The motor of a vehicle's wheel ends in a square tube, 94 mm across with 6 mm chamfers on its corners, and this part shuts it against dust and fingers once the leads inside are plugged on. The tube has an 84 mm bore and, from its centre, four M3 threads 7 mm deep on 82 x 54 mm; the shaft ends 3 mm below its rim, and the encoder's case round the shaft 1 mm below it. A second motor faces it, and to be taken out either one must slide toward the other, so nothing may stand more than 4 mm above the rim; there is no load beyond handling, the halls are dry, and the yearly number is 400.

With only 4 mm of height and no load, a flat plate is enough. I take 3 mm aluminium 5052-H32, laser-cut to the tube's own outline so that no edge catches when the motor slides out, and anodised.

The thickness follows from the screws. Their heads must not stand proud, so the holes are countersunk: an M3 head needs a cone 1.7 mm deep, which leaves 1.3 mm of plate under it. In a 2 mm plate only 0.3 mm would remain. An M3 x 8 screw then enters the tube's thread by 5 mm.

The inside stays flat, since shaft and encoder already end below the rim, the encoder by 1 mm. The plate needs no bend, spigot or seal, and the four screws alone locate it.

CAD program (FreeCAD, mm):

```python
"""Motor lid. Shuts the square tube at the motor's end once the leads are on"""

import FreeCAD as App
import Part
from FreeCAD import Vector

CLEAR = {3: 3.4, 4: 4.5, 5: 5.5, 6: 6.6, 8: 9.0}
SUNK_HEAD = 2.24  # ISO 10642 head, in diameters
MOTOR_W = 94
MOTOR_CORNER = 6
LID_T = 3
LID_SCREWS = (82, 54)
SIDES = (-1, 1)


def grid_of(dx, dy):
    return [(sx * dx / 2, sy * dy / 2) for sx in SIDES for sy in SIDES]


def motor_outline():
    a = MOTOR_W / 2
    b = a - MOTOR_CORNER
    points = [(a, -b), (a, b), (b, a), (-b, a), (-a, b), (-a, -b), (-b, -a), (b, -a)]
    points.append(points[0])
    return Part.Face(Part.makePolygon([Vector(x, y, 0) for x, y in points]))


lid = motor_outline().extrude(Vector(0, 0, LID_T))
down = Vector(0, 0, -1)
head_r = 3 * SUNK_HEAD / 2
for x, y in grid_of(*LID_SCREWS):
    top = Vector(x, y, LID_T)
    lid = lid.cut(Part.makeCylinder(CLEAR[3] / 2, LID_T, top, down))
    # 90 degree countersink: as deep as its radius
    lid = lid.cut(Part.makeCone(head_r, 0, head_r, top, down))

result = lid
Part.show(result)
```
